In a hand press for chain rivets, this housing guides the ram and carries the cross shaft that drives it. The datum is the shaft's axis, where it crosses the vertical ram axis.

- Shaft: two 27.94 mm journals, pushing up with 5 kN in total. It slides in from the side.
- Ram: 21.94 mm shank with a 29.6 mm head on top, working below the shaft.
- Return spring: 28.5 mm outside, seated 54 mm below the datum.
- Lever rest: a 6 mm dowel parallel to the shaft, 14 mm behind and 17.5 mm above it, pressed in.
- Cap: 29.8 mm plug with a 30.7 mm snap bead, 25 mm above the datum.
- Frame: the edge of an 8 mm plate, 22.5 mm behind the ram axis, welded on.

The anvil's face is 102 mm below, and the user must see the punch. Build rate: 3,000 a year.

Welding to the plate calls for mild steel, and the round shape for turned bar: S235, 45 mm in diameter and 103 mm long. A 30 mm bore from the top takes spring and ram head. Below it a 22 mm guide, 24 mm long, leaves 0.06 mm of play, and the step between the bores is the spring's seat.

The 28 mm cross bore leaves two 7.5 mm walls as bearings. They see about 5,000 / (2 x 28 x 7.5) = 12 MPa, which soft steel carries when oiled, so there are no bushes. Above the bore 11 mm of wall remains.

The dowel's hole is 5.97 mm, for a press fit, and passes both walls. A 31.2 mm groove, 2 mm below the mouth, catches the cap's bead. The bottom end tapers to 30 mm to open the view of the punch. The guide and the cross bore are finished after welding, since the heat would distort them.

The part in CadQuery (millimetres):

```python
"""Barrel. The origin is on the ram's axis at the bottom end, 78 mm below the datum; Z points up, and -X is behind."""

import cadquery as cq

EDGE = 1
BREAK = 0.5
BARREL_D = 45
BARREL_L = 103
NOSE_D = 30
NOSE_L = 10.5
BORE_D, GUIDE_D, GUIDE_L = 30, 22, 24  # the step between the bores is the spring's seat
CAM_BORE = 28
CAM_H = 78
PIN_BACK = 14
PIN_UP = 17.5
PIN_HOLE = 5.97
CATCH_D, CATCH_DOWN, CATCH_W = 31.2, 2, 1.5  # the cap's bead snaps into this groove

barrel = (
    cq.Workplane("XZ")
    .polyline([
        (GUIDE_D / 2, 0), (NOSE_D / 2, 0), (BARREL_D / 2, NOSE_L), (BARREL_D / 2, BARREL_L),
        (BORE_D / 2, BARREL_L), (BORE_D / 2, GUIDE_L), (GUIDE_D / 2, GUIDE_L),
    ])
    .close()
    .revolve(360, (0, 0, 0), (0, 1, 0))
)
barrel = barrel.faces(">Z").edges(cq.selectors.RadiusNthSelector(0)).chamfer(BREAK)
barrel = barrel.faces(">Z").edges(cq.selectors.RadiusNthSelector(-1)).fillet(EDGE)

catch = (
    cq.Workplane("XY", origin=(0, 0, BARREL_L - CATCH_DOWN))
    .circle(CATCH_D / 2)
    .extrude(-CATCH_W)
)
cross_holes = (
    cq.Workplane("XZ")
    .moveTo(0, CAM_H)
    .circle(CAM_BORE / 2)
    .moveTo(-PIN_BACK, CAM_H + PIN_UP)  # the stop pin stands out on the lever's side
    .circle(PIN_HOLE / 2)
    .extrude(BARREL_D, both=True)
)

result = barrel.cut(catch).cut(cross_holes)
```
